Close a purge port on a vacuum pump. Users who need dry-gas purging remove this piece and screw in a valve, so it must come out with a common spanner and reseal afterwards.

The port's spot face is zero: 17 mm across, in an aluminium base. A G 1/8 thread runs 13 mm inward. Round its mouth is a counterbore, 13.5 mm in diameter and 1.15 mm deep, for a 10 x 1.5 mm O-ring. Inside is backing vacuum of a few millibar; outside is room air at 5 to 35 °C. The height outside may be up to 38 mm. 1,500 a year are needed.

The spot face can stop the head, so the counterbore sets the O-ring squeeze: from 1.5 to 1.15 mm, or 23%, however hard the plug is tightened.

A 14 mm hexagon covers the 13.5 mm counterbore even at its flats. It is 6 mm high for a firm spanner grip, with bevelled corners. Air pressure over the seal is only about 0.1 x 143 = 14 N, so handling sizes the plug, not load.

The shank is 11 mm long and stops 2 mm short of the thread's end. Under the head an 8.4 mm relief, 1.5 mm wide, lets the threading tool run out and the head seat fully. The tip is bevelled to start easily.

I turn it from hexagonal 303 stainless bar, which cuts freely and leaves the spanner flats as supplied. It is passivated and vacuum-cleaned.

The model, in OpenSCAD:

```openscad
// Purge plug.

$fn = 96;

eps = 0.01;

G8_D = 9.728;
PLUG_AF = 14;
PLUG_H = 6;
PLUG_L = 11;
PLUG_RELIEF_D = 8.4;
PLUG_RELIEF_W = 1.5;

// Half section between a contour of [diameter, z] points and the axis, to revolve.
module section(outside) {
    polygon(concat(
        [[0, outside[0][1]]],
        [for (p = outside) [p[0] / 2, p[1]]],
        [[0, outside[len(outside) - 1][1]]]
    ));
}

function plug_contour(d, height, edge) = [
    [G8_D - 1.4, -PLUG_L],
    [G8_D, 0.7 - PLUG_L],
    // thread relief under the head
    [G8_D, -PLUG_RELIEF_W],
    [PLUG_RELIEF_D, -PLUG_RELIEF_W],
    [PLUG_RELIEF_D, 0],
    [d, 0],
    [d, height - edge],
    [d - 2 * edge, height]
];

PURGE_PLUG = plug_contour(PLUG_AF / cos(30) + 0.1, PLUG_H, 1.2);

module plug() {
    intersection() {
        rotate_extrude()
            section(PURGE_PLUG);
        linear_extrude(height = 2 * (PLUG_L + eps), center = true)
            circle(r = PLUG_AF / 2 / cos(30), $fn = 6);
    }
}

plug();
```
